A bin on a pipetting deck catches used tips, and one of its end walls must let damp air out while it keeps in the tips and any liquid that drips from them. The wall stands on the bin's floor, whose top is 6 mm above the deck, between two side walls 84 mm apart, and ends level with them at 108 mm above the deck. Tips are 56 mm long and taper from 7 mm across at the mouth through 5.3 mm, 16 mm lower, to a 1.1 mm point; they fall only a few centimetres, staff must see how full the bin is, and 300 walls are needed a year.

Staff must see the level, so the wall is clear acrylic. It is laser-cut from 3 mm sheet, with its slots in the same pass, and cemented to the floor and the sides. It is a plain rectangle, 84 x 102.

Ten upright slots, 0.8 mm wide and 30 mm long, let air through at 7 mm pitch. A tip's 1.1 mm point can't enter them. Round 5 mm holes would stop a tip from falling out, as it is already 5.3 mm across 16 mm below its mouth, but its thin end could still poke out by up to 34 mm, where it would drip outside the bin and could prick the hand that lifts it. The slots open about 239 mm², where eleven such holes would open 216.

The slots begin 29.5 above the deck, or 23.5 above the bin's floor, so drips collect below them. The outermost slots leave 10.1 mm of sheet to the cemented edge.

The part in CadQuery (millimetres):

```python
"""Bin vented end."""

import cadquery as cq

BIN = (208, 90, 108)
BIN_WALL = 3
BIN_FLOOR = 6
BIN_SLOTS, BIN_SLOT, BIN_SLOTS_AT = (7, 1, 10, 1), (30, 0.8), (0, 44.5)  # pitches and counts in the right wall; length, and a width that a tip's 1.1 point can't enter; middle

end = cq.Workplane("XY", origin=(0, 0, BIN_FLOOR)).box(
    BIN_WALL, BIN[1] - 2 * BIN_WALL, BIN[2] - BIN_FLOOR, centered=(True, True, False)
)

slots = (
    cq.Workplane("YZ", origin=(-BIN_WALL / 2, 0, 0))
    .center(*BIN_SLOTS_AT)
    .rarray(*BIN_SLOTS)
    .slot2D(*BIN_SLOT, angle=90)
    .extrude(BIN_WALL)
)

result = end.cut(slots)
```
